The wavelength knob of a bench spectrophotometer turns on a fixed upright pivot, which is the part wanted here. Heights are from the top face of the steel plate it stands on.

- Plate: 2 mm thick, with one 4.1 mm hole on the pivot's axis. The underside can be reached during assembly.
- Spindle: brass, 6.00 mm bore, running from 2.5 to 46 mm. It turns about four times from end to end of the scale and must not lift off.
- A wave washer, 6.4 × 12 mm and 0.5 mm thick when fitted, sits under the spindle. It presses upward with 45 N, and its friction holds the setting. It needs a flat face to rest on.
- The knob closes the space above at 49 mm.
- The operator's torque of 80 N mm puts 80 / 11 = 7.3 N sideways on the pinion, near the foot.
- The spindle must come off for service.

Yearly quantity 2,000, for dry rooms up to 35 °C.

This is a slim post with a wide foot, turned from C45 bar. Steel suits a brass spindle that runs directly on it, and blackening guards against rust without spoiling the fit.

The post is 5.95 mm in diameter, 0.05 mm under the spindle's bore. The foot is 14 mm across and 2 mm high. It keeps the post upright on the thin plate, and its top is the face for the 12 mm wave washer, which brings the spindle to 2.5 mm.

A groove 46 mm up takes a 4 mm retaining clip, so the spindle can be removed. The clip bears the washer's 45 N. At the groove's 4 mm core that is 45 / 12.6 = 3.6 N/mm², which is very little for steel. The post ends at 48 mm, 1 mm short of the knob.

The foot is drilled and tapped M4 from below, 9 mm deep. A single screw through the plate's hole pulls the foot flat, and no nut stands up into the spindle's space.

The part in FreeCAD (millimetres):

```python
"""Knob stud."""

import FreeCAD as App
import Part
from FreeCAD import Vector

DOWN = Vector(0, 0, -1)


def facing(point, way):
    return App.Placement(point, App.Rotation(Vector(0, 0, 1), way))


PLATE = 2
BOX_TOP = 110
STUD_D = 5.95
STUD_Z = BOX_TOP + PLATE
SPINDLE_L = 43.5
SPINDLE_Z = STUD_Z + 2.5
CLIP_Z = SPINDLE_Z + SPINDLE_L - STUD_Z
STUD_L, STUD_FOOT = CLIP_Z + 2, (14, 2)


def bore(place, d, depth):
    """A hole below a place, with its drill's point."""
    hole = Part.makeCylinder(d / 2, depth, Vector(0, 0, -depth))
    point = Part.makeCone(0, d / 2, 0.3 * d, Vector(0, 0, -depth - 0.3 * d))
    return hole.fuse(point).transformed(place.toMatrix())


stud = Part.makeCylinder(STUD_D / 2, STUD_L)
top = [e for e in stud.Edges if e.CenterOfMass.z > STUD_L - 0.01]
stud = stud.makeChamfer(0.5, top)
stud = stud.fuse(Part.makeCylinder(STUD_FOOT[0] / 2, STUD_FOOT[1]))

# groove for the DIN 6799 clip
clip = Vector(0, 0, CLIP_Z)
groove = Part.makeCylinder(STUD_D, 0.75, clip).cut(Part.makeCylinder(2, 0.75, clip))
stud = stud.cut(groove)
stud = stud.cut(bore(facing(Vector(0, 0, 0), DOWN), 4, 9))

result = stud.removeSplitter()
Part.show(result)
```
